This upright plate joins a drive wheel, a chassis hinge and the front frame of a 600 kg warehouse carrier; 600 a year, left and right alike. Take the wheel axle as datum. The frame's 5 mm floor has its upper face 57 mm below and ends 55 behind; its two slots for this plate, 24.4 x 12.4, are centred 105 and 240 ahead. A cross wall stands 268 ahead. A reducer inside and a bearing housing outside share a 62 mm pilot on the axle, with four M8 on a 100 circle at 45° and two M5 40 above and below. A hinge pin with a 30 mm seat sits 70 above the axle, and a stop pin with the same seat 80 ahead of it. M5 fittings stand at 100 above (45 and 59 ahead), 43 above (155 and 245 ahead) and 32 above (121 ahead). The wheel brings 1.9 kN, 26.5 mm outside the plate, and 80 N m; the hinge about 1.2 kN.

Everything that must line up here, axle, hinge and stop, sits in one plate, so I make it 12 mm S355, laser-cut, with two tabs for the floor. Twelve gives the pressed pins a useful seat and the two pilots room to share one bore. The 80 N m loads each M8 with only 80 / 0.05 / 4 = 400 N.

Welding would pull the bores out of line, so the 62 and both 30 bores are finished in the welded frame. Between drive bore and hinge bore 24 mm of steel remains, with one 5.5 screw hole in it.

The top edge steps from 43 above the axle up to 100 round the hinge, and dips to 32 for the cover post. Five M5 threads go down into it at mid-thickness. With those centred and the bores chamfered on both faces, one plate fits either side. A 166 x 46 window ahead of the axle saves about 0.7 kg.

CAD program (CadQuery, mm):

```python
"""Front side plate. x runs to the rear and y up, from the ground under the wheel axle; the axle lies at (0, 80)."""

import cadquery as cq

SKIN = 3  # formed ABS
CLEARANCE_Z = 18
FRONT_DECK_Z, REAR_DECK_Z = 210, 235
RAMP_START, RAMP_END = -85, 125
RAMP_SLOPE = (REAR_DECK_Z - FRONT_DECK_Z) / (RAMP_END - RAMP_START)
SIDE_OF = {"front": -1, "rear": 1}
AXLE_Z = 80
COLLAR_R = 278
DIMPLE_DEPTH = 5
RAIL_X = {"front": 270, "rear": 266}  # middles of the side plates
COVER_SCREWS = {  # x, y; each has its twin at -x
    "front": [(RAIL_X["front"], -121), (62, -310)],
    "rear": [(RAIL_X["rear"], 77), (165, 272)],  # the rearmost pair
}
FLOOR_T = 5
RAIL_T = 12
FLOOR_TOP, RAIL_TOP = CLEARANCE_Z + FLOOR_T, 123
FRONT_FLOOR_END = 55
BULKHEAD_Y = 268
HINGE_Z = 150
HINGE_SEAT = 30
HINGE_STOP_Y, HINGE_TOP = -80, 180
TAB_L = 24
TAB_H = 4
RAIL_TABS = {"front": (-240, -105), "rear": (160, 240)}
POST_L = 90
SHELL_BRACKET_Y = {"front": (-155, -245), "rear": (140, 205)}
HOUSING_PILOT = 62
DRIVE_PCD = 100
DRIVE_FIXING_PCD = 80
DRIVE_FIXING_ANGLE = 90
TRAY_T = 6
TRAY_TOP = RAIL_TOP + TRAY_T
TIE_BAR_Y = 52
TIE_BAR_SCREWS = 14
THREAD_PITCH = {3: 0.5, 4: 0.7, 5: 0.8, 6: 1.0, 8: 1.25, 10: 1.5}
CLEARANCE = {3: 3.4, 4: 4.5, 5: 5.5, 6: 6.6, 8: 9, 10: 11}
LEAD_IN = 0.5
SIDES = (1, -1)


def deck_z(y):
    return min(max(FRONT_DECK_Z + (y - RAMP_START) * RAMP_SLOPE, FRONT_DECK_Z), REAR_DECK_Z)


def cover_screws(end):
    """Seats of a cover's screws, at the bottom of their dimples."""
    return [
        (side * x, y, TRAY_TOP + POST_L + SKIN if y < -COLLAR_R else round(deck_z(y)) - DIMPLE_DEPTH)
        for x, y in COVER_SCREWS[end]
        for side in SIDES
    ]


def blind_thread(size, depth, origin):
    """Cutter for a blind tapped hole that runs from origin towards -y."""
    mouth = cq.Workplane("XZ", origin=origin)
    core = round(size - THREAD_PITCH[size], 1)
    return mouth.circle(size / 2).extrude(depth).union(
        mouth.circle(core / 2).extrude(depth + 3 * THREAD_PITCH[size])
    )


def rounded(corners, thickness):
    """A plate with corners (x, y, radius), given counter-clockwise."""
    body = cq.Workplane("XY").polyline([c[:2] for c in corners]).close().extrude(thickness)
    for x, y, radius in corners:
        if radius:
            body = body.edges(cq.selectors.NearestToPointSelector((x, y, thickness / 2))).fillet(radius)
    return body


def post_foot(end, k):
    """y and z of the foot of a cover's post."""
    _, y, z = cover_screws(end)[2 * k]
    return y, z - SKIN - POST_L


def rail_threads(end):
    """y and z of the M5 holes in a side plate's upper edge."""
    return [
        post_foot(end, 0),
        *[(y, RAIL_TOP) for y in SHELL_BRACKET_Y[end]],
        *(tie_bar_threads(end) if end == "front" else []),
    ]


def tie_bar_threads(end):
    return [(SIDE_OF[end] * TIE_BAR_Y + side * TIE_BAR_SCREWS / 2, HINGE_TOP) for side in SIDES]


EDGE_THREAD = 11

post_y, post_z = post_foot("front", 0)
plate = rounded(
    [
        (-BULKHEAD_Y, FLOOR_TOP, 0),
        (FRONT_FLOOR_END, FLOOR_TOP, 0),
        (FRONT_FLOOR_END, RAIL_TOP + 5, 15),
        (18, HINGE_TOP, 20),
        (HINGE_STOP_Y - 28, HINGE_TOP, 26),
        (post_y + 11, post_z, 4),
        (post_y - 10, post_z, 3),
        (post_y - 16, RAIL_TOP, 3),
        (-BULKHEAD_Y, RAIL_TOP, 0),
    ],
    RAIL_T,
)

# Tabs under the lower edge
plate = plate.union(
    cq.Workplane("XY")
    .pushPoints([(u, FLOOR_TOP - TAB_H) for u in RAIL_TABS["front"]])
    .box(TAB_L, TAB_H, RAIL_T, centered=(True, False, False))
)

# Window
plate = plate.cut(
    cq.Workplane("XY").center(-165, 64).rect(166, 46).extrude(RAIL_T).edges("|Z").fillet(15)
)

# Housing and hinge bores, with a lead-in on both faces
axle = cq.Workplane("XY", origin=(0, AXLE_Z, 0))
plate = (
    plate.cut(axle.circle(HOUSING_PILOT / 2).extrude(RAIL_T))
    .cut(
        cq.Workplane("XY")
        .pushPoints([(0, HINGE_Z), (HINGE_STOP_Y, HINGE_Z)])
        .circle(HINGE_SEAT / 2)
        .extrude(RAIL_T)
    )
    .edges("%CIRCLE")
    .filter(lambda e: e.IsClosed())
    .chamfer(LEAD_IN)
)

# Drive screws
plate = plate.cut(
    axle.polarArray(DRIVE_PCD / 2, 45, 360, 4).circle(CLEARANCE[8] / 2).extrude(RAIL_T)
).cut(
    axle.polarArray(DRIVE_FIXING_PCD / 2, DRIVE_FIXING_ANGLE, 360, 2)
    .circle(CLEARANCE[5] / 2)
    .extrude(RAIL_T)
)

# M5 holes down into the upper edge
for u, v in rail_threads("front"):
    plate = plate.cut(blind_thread(5, EDGE_THREAD, (u, v, RAIL_T / 2)))

result = plate
```
